- Design the outline and holes of a mini quadcopter's circuit board, which is also its frame, clamped between two shells.
- Datum: board centre; mm.
- Shell edges: four-armed, 11.7 out at mid-sides.
- Motors, 6.0 diameter, pass through at (±18, ±18). Two 0.5 leads rise beside each, 3.35 inward of its axis. A light sits at each motor's outer side, between shell tabs 3.0 apart.
- Lower shell key: x -11.7 to -10.9, y ±1; a moulding stub beside it at y 2.6.
- Screws, 1.2 thread, at (±11.5, ±11.5).
- Battery leads, 0.7 diameter, at (9.05, ±1.2).
- Switch pegs, 0.75 diameter, at (±1.5, 9.1).
- The charging plug takes a tongue 3.4 wide and 0.8 thick, 4.9 clear of the shells toward -y.
- Indoor use, 200,000 a year.

The plug fixes the thickness: if the tongue is part of the board, the whole board is 0.8 mm FR4, routed to shape, and no connector is needed.

Four concave sides of 17.5 mm radius follow the shells' waist and leave arms that narrow to 6.3 mm. Each arm ends in an 8.5 mm ring with a 6.2 mm hole, so 1.15 mm of board surrounds the motor with 0.1 mm of play. A notch 1.9 mm wide on the inward side lets the two leads up to the top face. Opposite it, a 2.7 mm nose carries the light and sits between the shell's tabs with 0.15 mm each side.

A notch in the -x edge clears the key by 0.15 mm in depth and also makes room for the moulding stub. Only one edge has it, so the board can't go in turned. Screw holes are 1.4 mm; lead and peg holes are 0.9 mm.

The part in FreeCAD (millimetres):

```python
"""Flight board."""

import math
import FreeCAD as App
import Part
from FreeCAD import Vector

MOTOR_PITCH = 36
ARM = MOTOR_PITCH / math.sqrt(2)
BOARD_T = 0.8
WALL = 0.9
PLAY = 0.15  # between pieces that must not bind
WAIST = 11.7
SCREW_PITCH = 23
CLEAR_D = 1.4
LEAD_IN = 0.3
KEY_W = 2  # lets the board in one way only
GATE_ROOM = 0.6  # for the stub of each shell's gate, in the board's notch
GATE_Y = KEY_W + GATE_ROOM  # the lower shell is gated on the key, the upper one on its rim beside the key
FIT = 0.1
SIDE_R, RING_BLEND = 17.5, 2
RING_D = 8.5  # wide enough to rout and to carry the LED's tracks
RING_HOLE = 6.2
NOTCH_W, NOTCH_U = 1.9, -4.2  # lets the motor's leads up to the top face
LED_NOSE_W, LED_NOSE_U = 2.7, 4.8
TONGUE_W, TONGUE_Y = 3.4, -16.6  # the charging lead's plug slides over it either way up: the lands repeat, crossed, underneath
BOARD_CORNER = 0.5
KEY_NOTCH_X, KEY_NOTCH_L = WALL - FIT + PLAY - WAIST, KEY_W + GATE_Y + 2 * BOARD_CORNER
CELL_PAD_X, CELL_PAD_Y, CELL_PAD_HOLE = 9.05, 1.2, 0.9
SWITCH_Y = 9.1
SWITCH_PEG_PITCH = 3
SWITCH_PEG_HOLE = 0.9
Z = Vector(0, 0, 1)


def toward(centre, point, radius):
    """The point at radius from centre, in the direction of point."""
    return centre + (point - centre).normalize() * radius


def arc(centre, start, end):
    """The shorter arc round centre from start to end."""
    middle = toward(centre, (start + end) * 0.5, (start - centre).Length)
    return Part.Arc(start, middle, end).toShape()


def side_edges(tongue):
    """The board's -y side, from the middle of one LED nose to the next."""
    edges = []
    side_centre = Vector(0, -WAIST - SIDE_R, 0)
    side_ends = []
    for side in (-1, 1):
        motor = Vector(side * MOTOR_PITCH / 2, -MOTOR_PITCH / 2, 0)
        outward = Vector(side, -1, 0).normalize()
        across = Vector(-side, -1, 0).normalize()

        def at(u, v):
            return motor + outward * u + across * v

        # blend between the concave side and the ring
        ring_r = RING_D / 2
        distance = (side_centre - motor).Length
        along = (side_centre - motor).normalize()
        a = (distance**2 + (ring_r + RING_BLEND)**2 - (SIDE_R - RING_BLEND)**2) / (2 * distance)
        h = math.sqrt((ring_r + RING_BLEND)**2 - a**2)
        blend = motor + along * a + Vector(along.y, -along.x, 0) * (side * h)
        side_end = toward(side_centre, blend, SIDE_R)
        ring_start = toward(motor, blend, ring_r)
        side_ends.append(side_end)
        edges.append(arc(blend, side_end, ring_start))

        # ring and LED nose
        v = LED_NOSE_W / 2
        u = math.sqrt((ring_r + BOARD_CORNER)**2 - (v + BOARD_CORNER)**2)
        root = at(u, v + BOARD_CORNER)
        ring_end = toward(motor, root, ring_r)
        edges.append(arc(motor, ring_start, ring_end))
        edges.append(arc(root, ring_end, at(u, v)))
        edges.append(Part.makeLine(at(u, v), at(LED_NOSE_U - LEAD_IN, v)))
        edges.append(arc(at(LED_NOSE_U - LEAD_IN, v - LEAD_IN), at(LED_NOSE_U - LEAD_IN, v), at(LED_NOSE_U, v - LEAD_IN)))
        if side == 1:
            edges.append(Part.makeLine(at(LED_NOSE_U, v - LEAD_IN), at(LED_NOSE_U, LEAD_IN - v)))

    if not tongue:
        edges.append(arc(side_centre, side_ends[0], side_ends[1]))
        return edges

    x = TONGUE_W / 2
    root_x = x + BOARD_CORNER
    root_y = side_centre.y + math.sqrt((SIDE_R - BOARD_CORNER)**2 - root_x**2)
    corner_y = TONGUE_Y + BOARD_CORNER
    for side, side_end in zip((-1, 1), side_ends):
        root = Vector(side * root_x, root_y, 0)
        root_start = toward(side_centre, root, SIDE_R)
        root_end = Vector(side * x, root_y, 0)
        corner_start = Vector(side * x, corner_y, 0)
        corner = Vector(side * (x - BOARD_CORNER), corner_y, 0)
        corner_end = Vector(side * (x - BOARD_CORNER), TONGUE_Y, 0)
        edges.append(arc(side_centre, side_end, root_start))
        edges.append(arc(root, root_start, root_end))
        edges.append(Part.makeLine(root_end, corner_start))
        edges.append(arc(corner, corner_start, corner_end))
    edges.append(Part.makeLine(Vector(BOARD_CORNER - x, TONGUE_Y, 0), Vector(x - BOARD_CORNER, TONGUE_Y, 0)))
    return edges


def board_outline():
    """Four concave sides, a ring with an LED nose round each motor and the charging tongue."""
    edges = []
    for i in range(4):
        edges += [edge.rotated(Vector(), Z, 90 * i) for edge in side_edges(tongue=i == 0)]
    return Part.Face(Part.Wire(Part.sortEdges(edges)[0]))


def rounded_box(length, width, corner):
    """A cutter as thick as the board, with rounded upright edges."""
    box = Part.makeBox(length, width, BOARD_T, corner)
    return box.makeFillet(BOARD_CORNER, [e for e in box.Edges if e.BoundBox.ZLength > BOARD_T / 2])


def hole(diameter, x, y):
    return Part.makeCylinder(diameter / 2, BOARD_T, Vector(x, y, 0))


board = board_outline().extrude(Vector(0, 0, BOARD_T))

# notch for key and gates
board = board.cut(rounded_box(3 * WALL, KEY_NOTCH_L, Vector(KEY_NOTCH_X - 3 * WALL, (GATE_Y - KEY_NOTCH_L) / 2, 0)))

# motor holes, each with its lead notch; the cylinder's seam falls in the notch
ring_hole = hole(RING_HOLE, ARM, 0).rotated(Vector(ARM, 0, 0), Z, 180)
lead_notch = rounded_box(-NOTCH_U, NOTCH_W, Vector(ARM + NOTCH_U, -NOTCH_W / 2, 0))
motor_opening = ring_hole.fuse(lead_notch)
for i in range(4):
    board = board.cut(motor_opening.rotated(Vector(), Z, 45 + 90 * i))

holes = [hole(CLEAR_D, x * SCREW_PITCH / 2, y * SCREW_PITCH / 2) for x in (-1, 1) for y in (-1, 1)]
holes += [hole(CELL_PAD_HOLE, CELL_PAD_X, y) for y in (CELL_PAD_Y, -CELL_PAD_Y)]
holes += [hole(SWITCH_PEG_HOLE, x, SWITCH_Y) for x in (-SWITCH_PEG_PITCH / 2, SWITCH_PEG_PITCH / 2)]
board = board.cut(holes)

result = board.removeSplitter()
Part.show(result)
```
